This level plate holds the upper bearing of a lifting arm's elbow, and since the arm lifts it, every kilogram costs payload. From the swivel axis and the plate's underside, an upright plate meets it at x = 119 mm with M10 screws at y = ±35 and ±110 and 8 mm dowels at y = ±18, all 15 mm up; the outer ring of a taper roller bearing 32010 (50 × 80 × 20 mm), itself 15.5 mm high, presses in from below with its top at 21 mm, and a shaft 45 mm across passes on up through the plate. A 250 N m brake stands on top, on three M8 screws on a 170 mm circle at 60°, 180° and 300°, and two stop buffers hang below on M16 screws, 120 mm out at ±42°. The bearing pushes sideways with up to 12 kN; 30 plates a year.

Weight settles the material. Milled from 30 mm 6061-T6 plate, the part weighs about 2.9 kg; the same shape in steel would be 8.5 kg.

The 30 mm thickness comes from the joint: M10 threads in the edge keep 10 mm of metal above and below. The edge is 252 mm wide to take the outer screws. From there the sides run in tangents to a 95 mm radius round the axis, which leaves 10 mm beyond the centres of the brake's screws.

The bearing seat is bored to 79.97 mm for a light press, 21 mm deep, against a 9 mm shoulder with a 70 mm opening. At 12 kN the ring bears on it with 12,000 ÷ (80 × 15.5) = 9.7 MPa. Brake and buffer screws have threads through the full thickness. Two set-ups mill the faces, and a third drills the edge.

CAD program (OpenSCAD, mm):

```openscad
// Top cheek.

$fn = 180;

FOREARM_Z = 40;
PLATE_X = 119;
PLATE_W = 252;
CHEEK_R = 95;
CHEEK_T = 30;
TOP_CHEEK_Z = 137;
FOUR_SCREWS = [-110, -35, 35, 110];
DOWELS = [-18, 18];
ELBOW_BEARING = [50, 80, 20];
NILOS_T = 0.5;
BRAKE_PCD = 170;
DECK_T = 20;
DECK_GAP = 150;
WASHER_T = 2.5;
ELBOW_STOP_R = 120;
ELBOW_STOP_ANGLE = 138;
PRESS = 0.03;
PITCH = 1.5;  // M10
eps = 0.01;

function polar(r, angle) = [r * cos(angle), r * sin(angle)];

function around(d, count, start = 0) =
    [for (k = [0 : count - 1]) polar(d / 2, start + 360 * k / count)];

BRAKE_SCREWS = around(BRAKE_PCD, 3, 60);
ELBOW_STOPS = [for (way = [-1, 1]) polar(ELBOW_STOP_R, 180 + way * ELBOW_STOP_ANGLE)];
DECK_Z = FOREARM_Z + DECK_GAP / 2;
ELBOW_BEARING_Z = DECK_Z + DECK_T + WASHER_T + NILOS_T;

// A round tool of this half section, corners [diameter, z]; z points out of the work.
module sink(corners) {
    rotate_extrude()
        polygon([for (c = corners) [c[0] / 2, c[1]]]);
}

module drill(places, z, d, depth) {
    for (p = places)
        translate([p[0], p[1], z - depth - eps])
            cylinder(d = d, h = depth + 2 * eps);
}

// A hole for a pin, with its lead-in; a blind one ends in a tip of 0.3.
module fit(d, depth, tip = 0) {
    sink([[0, eps], [d + 1.2, eps], [d + 1.2, 0], [d, -0.6], [d, -depth], [0, -depth - tip * d]]);
}

// A blind thread for a screw that goes in so far, with its core hole beyond.
module tap(m, engaged) {
    core = round((m - PITCH + 0.049) * 10) / 10;
    thread = ceil(engaged + 2 * PITCH);
    hole = thread + ceil(2 * PITCH);
    sink([[0, 3], [m, 3], [m, -thread], [core, -thread], [core, -hole], [0, -hole - 0.3 * core]]);
}

// Places on the edge that meets the upright plate.
module on_edge(ys, thickness) {
    for (y = ys)
        translate([PLATE_X, y, thickness / 2])
            rotate([0, 90, 0])
                children();
}

// A level plate of a yoke, drilled in the edge that meets the upright plate.
module yoke_blank(r, thickness, screws) {
    difference() {
        linear_extrude(thickness)
            hull() {
                circle(r);
                translate([PLATE_X - 25, -PLATE_W / 2])
                    square([25, PLATE_W]);
            }
        on_edge(screws, thickness) tap(10, 21);
        on_edge(DOWELS, thickness) fit(8, 20, 0.3);
    }
}

// A bearing's seat with its lead-in, and the narrower bore beyond its shoulder.
module seat(d, depth, beyond, through) {
    sink([[0, eps], [d + 2, eps], [d + 2, 0], [d, -1], [d, -depth],
          [beyond, -depth], [beyond, -through - eps], [0, -through - eps]]);
}

difference() {
    yoke_blank(CHEEK_R, CHEEK_T, FOUR_SCREWS);
    rotate([180, 0, 0])
        seat(ELBOW_BEARING[1] - PRESS, ELBOW_BEARING_Z + ELBOW_BEARING[2] - TOP_CHEEK_Z, 70, CHEEK_T);
    drill(BRAKE_SCREWS, CHEEK_T, 8, CHEEK_T);
    drill(ELBOW_STOPS, CHEEK_T, 16, CHEEK_T);
}
```
